On a toothed-belt pulley, one ring at each side of the teeth keeps the belt from wandering. It turns with the pulley. Axial distances are from the end face of the teeth, outward.

- It slides over a 30.01 mm hub.
- The belt runs beside it; the belt's back is at 20.8 mm radius and the pulley's tooth tips at 19.3 mm.
- A bearing's inner ring, 30 to 35 mm across, begins at 1.25 mm and must be held at that distance.
- The bearing's outer ring, from 42 mm diameter outward, begins at 1.25 mm too and stands still.
- The housing round it is 50 mm in diameter, and is entered through a 47 mm bore.
- Load: light rubbing by the belt's edge, at up to 480 rpm, dry.
- Quantity: 2,400 a year.

The ring does two jobs in 1.25 mm: it spaces the bearing and it fences the belt. A boss 35 mm across takes up the full 1.25 mm and bears on the inner ring alone. Outside the boss the rim is only 1 mm thick, which leaves 0.25 mm to the outer ring that stands still.

At 44 mm diameter the rim passes the 47 mm bore, stands 1.2 mm above the belt's back and is 3 mm clear of the housing. Its outermost 2.5 mm of radius leans back by 0.2 mm, so that a belt edge coming onto the pulley is led in.

The bore is 30.1 mm, an easy slide on the hub, with a 0.3 mm chamfer on the belt side. The load is light, so 6061-T6 is enough. The ring is turned from tube in one chucking and tumbled, which takes the burrs off the edges near the belt.

The part in CadQuery (millimetres):

```python
"""Guide ring. Its flared face at z = 0 guides the belt, and its boss bears on the bearing's inner ring alone."""

import cadquery as cq

LEAD = 0.3  # chamfer of the bore, on the belt side
BEARING_BORE = 30
BEARING_WIDTH = 9
BEARING_INNER = 35
PULLEY_LENGTH = 37.5
PULLEY_FACE = 17
RING_OD, RING_RIM, RING_FLARE, RING_TAPER = 44, 1, 0.2, 2.5  # belt guide rings
RING_BORE = BEARING_BORE + 0.1
RING_THICK = (PULLEY_LENGTH - PULLEY_FACE) / 2 - BEARING_WIDTH

ring = (
    cq.Workplane("XZ")
    .polyline([
        (RING_BORE / 2, LEAD),
        (RING_BORE / 2 + LEAD, 0),
        (RING_OD / 2 - RING_TAPER, 0),
        (RING_OD / 2, RING_FLARE),
        (RING_OD / 2, RING_RIM),
        (BEARING_INNER / 2, RING_RIM),
        (BEARING_INNER / 2, RING_THICK),
        (RING_BORE / 2, RING_THICK),
    ])
    .close()
    .revolve(360, (0, 0, 0), (0, 1, 0))
)

result = ring
```
